In a battery bay, two neighbouring AAA cells have to be joined in series at one end. Their axes are 10.5 mm apart, one showing its plus and the other its minus, to which a 6 mm coil spring will be soldered on this piece. The bay's end wall is 1.1 mm thick. Below its top edge, the cell axes lie at 3.65 mm and the bay's floor at 8.8 mm. Measured sideways from midway between the cells, a dividing rib begins at 9.0 mm on one side. On the other the bay ends at 10.6 mm, where a 5.35 mm radius runs into the floor. Each cell presses with about 5.5 N and the current is 0.1 A. There are two in each product, so 200,000 a year, fitted by hand without tools.

The wall itself can carry both the contact and the cells' push, so the bridge is a strip folded over it: 0.3 mm half-hard brass, blanked, folded and nickel-plated against tarnish.

To grip the 1.1 mm wall, the legs have to open by 0.16 mm. Parallel legs 0.94 mm apart can't spring that far: the wall's top edge needs the whole 0.16 mm right under the fold, where even half-hard brass yields after about 0.01 mm, and the legs splay. So the fold's inside is 1.2 mm wide, which still clears a wall moulded 0.05 mm too thick, and only the rear leg leans in, until it stands 0.94 mm from the front leg near its tip. There it springs back by 0.16 mm at under 200 MPa, about half the yield stress, and grips with 6 N or more. No screw or glue is needed.

A square tip would land on the wall's top by the same 0.16 mm. The rear leg's last 0.3 mm is therefore coined to a bevel on the inside. It starts 1.14 mm from the front leg, just outside the wall, and a push of the thumb opens the leg.

At 17.5 mm wide it covers both cells and stays 0.25 mm short of the dividing rib. The leg that faces the cells reaches 6.8 mm below the wall's top. That is just enough to back the whole 6 mm spring, whose lowest point lies at 6.65 mm, and it ends 2 mm above the floor. A leg of this width that went right down would run into the bay's radius. The rear leg only has to grip, so it stops at 4.5 mm.

The part in CadQuery (millimetres):

```python
"""Cell bridge."""

import cadquery as cq

CELL_PITCH = 10.5
BAY_WALL = 1.1
CONTACT_T, CONTACT_R, CONTACT_H, CONTACT_BACK, CONTACT_GRIP = 0.3, 0.3, 7.1, 4.5, 0.16
CONTACT_FOLD = 1.2  # inside the fold, which clears the wall
BEVEL_D, BEVEL_L = 0.2, 0.3  # leads the rear leg's tip over the wall's edge
TERMINAL_W = 7
BRIDGE_W = TERMINAL_W + CELL_PITCH


def prism(points, length):
    """A polygon in y and z, extruded evenly about x = 0."""
    return cq.Workplane("YZ", origin=(-length / 2, 0, 0)).polyline(points).close().extrude(length)


width = BRIDGE_W

# The front leg lies flat on the wall, at y = 0; the rear leg leans in and grips at the nip
nip_y, nip_z = BAY_WALL - CONTACT_GRIP, BEVEL_L - CONTACT_BACK
lean = (nip_y - CONTACT_FOLD) / nip_z


def fold(grow):
    """The space inside the fold, grown by the sheet's thickness for the outside."""
    top, bottom = CONTACT_R + grow, CONTACT_R - CONTACT_H
    y0, y1, y2 = -grow, CONTACT_FOLD + grow + lean * top, CONTACT_FOLD + grow + lean * bottom
    points = [(y0, top), (y0, bottom), (y2, bottom), (y1, top)]
    return prism(points, width).edges("|X and >Z").fillet(top)


part = fold(CONTACT_T).cut(fold(0))
part = part.cut(
    cq.Workplane("XY")
    .box(2 * width, 1.5 * BAY_WALL, CONTACT_H - CONTACT_BACK, centered=(True, False, False))
    .translate((0, BAY_WALL / 2, -CONTACT_H))
)
# the bevel runs out past the leg at both ends
bevel = [(nip_y - BEVEL_D, nip_z + BEVEL_L), (nip_y - BEVEL_D, nip_z - 2 * BEVEL_L), (nip_y + 2 * BEVEL_D, nip_z - 2 * BEVEL_L)]
part = part.cut(prism(bevel, 2 * width))

result = part
```
